- Turns the small stroke of a piezo stack into at least 108 µm at right angles to it, without sliding parts. The scanner's tool platform must travel 100 µm, and 7 % is lost on the way to it.
- Stack: 5 × 5 × 18 mm, 21 µm of stroke. A steel cap, 5.7 mm square, adds 0.5 mm of length; a shim, ground to suit, adds about 0.5 mm. The ceramic must never be pulled: it needs about 150 N of preload over its whole face.
- Datum: the middle of stack, cap and shim together; cap and shim lie at the same end. The output acts between two bosses on a guide, 3 mm across with M1.6 threads, 4.37 mm to each side of the stack's axis at mid stroke.
- Output load 15 N.
- The shop has no spark erosion. Its smallest cutter for this work is 1 mm.
- Clean room, no lubricant.
- 300 a year.

A diamond frame does both jobs: it squeezes the stack and multiplies its stroke. Each arm rises 1.35 mm over 8.9 mm, so rigid arms would give 8.9 / 1.35 = 6.6 times. Stretch in the hinges takes some of that; I expect about 111 µm, only 3 µm more than needed and still to be tested.

Each arm is a 1.5 mm link between two hinges, 0.3 mm thick and 1.6 mm long with their corner radii, so the bending stays in the hinges. They are highly stressed, hence 420 stainless, hardened to 48 HRC.

The opening is 18.955 mm for 19 mm of stack, cap and shim. That 0.045 mm makes the preload: 150 N / 25 mm² = 6 MPa on the ceramic. The seats are as large as the stack's ends. Preload also closes the pads by 0.26 mm, so their holes are cut 9 mm apart to end up over the bosses.

Milling sets the details: 0.55 mm corner radii, 1.2 mm gaps beside the seats, and a 6 mm width that can be cut half from each side.

CAD program (FreeCAD, mm):

```python
"""Flexure amplifier. Drawn as it is cut. Its pads are squeezed to let stack and shim slide in, and at mid stroke it presses their whole faces with 150 N, without torque.
That leaves the pads closed by 0.26 mm, with their holes over the guide's. The hinges bear 700 MPa at full stroke, and 1020 when an overload pushes the tool platform 0.2 mm, onto its stop."""

import math
import FreeCAD as App
import Part
from FreeCAD import Vector

amp_len, amp_h, amp_w, amp_pad, amp_pad_t, amp_end_h, amp_r = 25.6, 12, 6, 3.4, 3, 9.8, 0.55
amp_hinge = 0.3
amp_hinge_len = 1.6
amp_link = 1.5
amp_root = 10.6
amp_root_z = 3.85
amp_rise = 1.35
amp_hole = 1.9
stack_w = 5
stack_len = 18
stack_shim_t = 0.5
stack_squeeze = 0.045
cap_floor = 0.5
stack_seat = (stack_len + cap_floor + stack_shim_t - stack_squeeze) / 2
pad_hole_z = (amp_h - amp_pad_t) / 2


def amplifier_profile():
    """Diamond frame: the stack spreads its ends by 21 um, the four arms flatten, and the pads close by 111 um; 103 um reach the tool platform.
    Each arm is a stiff link between two hinges. The seats are as large as the stack's ends."""
    pad = amp_pad / 2
    arm = lambda x, thick: (x, amp_root_z + amp_rise * (amp_root - x) / (amp_root - pad) + thick / 2)
    a, b = pad + amp_hinge_len, amp_root - amp_hinge_len
    side = lambda s: [arm(x, s * t) for x, t in ((pad, amp_hinge), (a, amp_hinge), (a + amp_r, amp_link), (b - amp_r, amp_link), (b, amp_hinge), (amp_root, amp_hinge))]
    seat_z = stack_w / 2
    outer = [(pad, amp_h / 2), *side(1), (amp_root, amp_end_h / 2), (amp_len / 2, amp_end_h / 2)]
    inner = [(pad, amp_h / 2 - amp_pad_t), *side(-1), (amp_root, seat_z), (stack_seat, seat_z)]
    whole = lambda q: q + [(x, -z) for x, z in q[::-1]] + [(-x, -z) for x, z in q] + [(-x, z) for x, z in q[::-1]]
    corners = [side(s)[k] for s in (-1, 1) for k in (0, 1, 4, 5)] + [(amp_root, seat_z)]

    def face(q):
        points = [Vector(x, -amp_w / 2, z) for x, z in whole(q)]
        return Part.Face(Part.makePolygon(points + points[:1]))

    return face(outer), face(inner), corners


outer, inner, corners = amplifier_profile()
width = Vector(0, amp_w, 0)
frame = outer.extrude(width).cut(inner.extrude(width))


def at_corner(edge):
    c = edge.CenterOfMass
    return abs(c.y) < 1e-4 and any(math.hypot(abs(c.x) - x, abs(c.z) - z) < 1e-4 for x, z in corners)


frame = frame.makeFillet(amp_r, [e for e in frame.Edges if at_corner(e)])
for z in (-pad_hole_z, pad_hole_z):
    frame = frame.cut(Part.makeCylinder(amp_hole / 2, amp_w, Vector(0, -amp_w / 2, z), Vector(0, 1, 0)))

result = frame
Part.show(result)
```
